An equipment box on a robot's rear deck needs a base that carries its electronics and ties its walls together. Positions are (across, back) in mm from the box's middle.

- The walls above it have an outline of 400 x 228 with 10 mm corners.
- The base lies flat on the robot's skin.
- M6 bolts go down into the deck at (±70, -85) and (±70, 70).
- M4 threads above it: corner posts (±191, ±105); lid posts (±50, ±104); computer (±42, 0) and (±42, 84); radio (135, -40) and (135, 20); satellite receiver (-135, 0) and (-135, 60).
- A cable entry, 84 x 30, stands up through it at (0, -65). The entry is sealed to the deck and stands in a 90 x 36 opening in the skin, which is 3 mm thick and lies on the deck.
- The units weigh 1.1 kg together and are sealed. Any water that gets into the box must run out.
- 100 a year.

The base is a flat sheet with many holes, so it is cut by laser from 5052-H32 and powder coated. Its outline follows the walls exactly, save for a drain slot in the front edge.

All sixteen M4 screws come from below, and the base lies on the skin, so their heads must be sunk. That settles the thickness: an M4 countersink is about 2.3 mm deep and fits in 3 mm. The same sheet is ample for 1.1 kg of electronics.

The four deck bolts pass through 6.6 mm holes from inside the box.

The cable opening is 90 x 36 mm, which leaves 3 mm all round the entry. This gap lets the box be lowered over the entry. It does not drain the box by itself: the deck shuts the skin's opening from below, so water fills that 3 mm deep pocket and would then stand in the box. A slot 12 mm wide therefore runs through the sheet, from the cable opening to the front edge 31 mm away, and lets water run out over the skin. About 2 ml stays in the pocket, below the base, where the entry is sealed to the deck.

The part in build123d (millimetres):

```python
"""Box floor."""

from build123d import *

ENTRY_ROOM = (90, 36, 8)
FEET = {"Controller": [(x, y) for x in (-45, 45) for y in (-60, 60)], "Bus block": [(0, -15), (0, 15)], "Dump resistor": [(0, -45), (0, 45)],
        "Fuse holder": [(-22, 0), (22, 0)], "Branch fuse": [(0, -14), (0, 14)], "Contactor": [(0, -14), (0, 14)], "Inertial unit": [(-12, 0), (12, 0)],
        "Computer": [(x, y) for x in (-42, 42) for y in (-42, 42)], "Radio": [(0, -30), (0, 30)], "Satellite receiver": [(0, -30), (0, 30)]}
CASE_X = 200
CASE_HALF = 114
CASE_R = 10
CASE_FLOOR_T = 3
CASE_BOLTS = [(x, y) for x in (-70, 70) for y in (-85, 70)]
CASE_CORNERS = [(x, y) for x in (-191, 191) for y in (-105, 105)]
LID_POSTS = [(x, y) for x in (-50, 50) for y in (-104, 104)]
LID_SCREWS = CASE_CORNERS + LID_POSTS
CASE_HOLE_Y = -65
DRAIN_W = 12
COMPUTER_AT = (0, 42)
RADIO_AT = (135, -10)
RECEIVER_AT = (-135, 30)
CLEAR = {2.5: 2.9, 3: 3.4, 4: 4.5, 5: 5.5, 6: 6.6, 8: 8.4, 10: 10.2}
DOWN = (Align.CENTER, Align.CENTER, Align.MAX)
Z = Vector(0, 0, 1)


def facing(at, way):
    """A place whose z points along way."""
    return Location(Plane(Vector(at), z_dir=Vector(way)))


def holes(spots, d):
    """Round holes in the sketch that is being built."""
    with Locations(*spots):
        Circle(d / 2, mode=Mode.SUBTRACT)


def bores(places, d, depth):
    """Flat-bottomed holes into the piece that is being built, down each place's z."""
    with Locations(*places):
        Cylinder(d / 2, depth, align=DOWN, mode=Mode.SUBTRACT)


def sunk(places, d, depth):
    """Clearance holes with the countersink of ISO 10642."""
    bores(places, CLEAR[d], depth)
    with Locations(*places):
        Cone(CLEAR[d] / 2, 1.13 * d, 1.13 * d - CLEAR[d] / 2, align=DOWN, mode=Mode.SUBTRACT)


def downward(spots, z=0):
    """Places on a face that looks down."""
    return [facing((*p, z), -Z) for p in spots]


def moved(spots, by):
    return [(x + by[0], y + by[1]) for x, y in spots]


CASE_UNITS = {"Computer": COMPUTER_AT, "Radio": RADIO_AT, "Satellite receiver": RECEIVER_AT}
CASE_UNIT_SCREWS = [p for name, at in CASE_UNITS.items() for p in moved(FEET[name], at)]

with BuildPart() as floor:
    with BuildSketch():
        RectangleRounded(2 * CASE_X, 2 * CASE_HALF, CASE_R)
        holes(CASE_BOLTS, CLEAR[6])
        with Locations((0, CASE_HOLE_Y)):  # round the cable entry
            RectangleRounded(*ENTRY_ROOM, mode=Mode.SUBTRACT)
        with Locations((0, -CASE_HALF)):  # a drain from that opening to the front edge
            Rectangle(DRAIN_W, 2 * (CASE_HALF + CASE_HOLE_Y), mode=Mode.SUBTRACT)
    extrude(amount=CASE_FLOOR_T)
    sunk(downward(LID_SCREWS + CASE_UNIT_SCREWS), 4, CASE_FLOOR_T)

result = floor.part
```
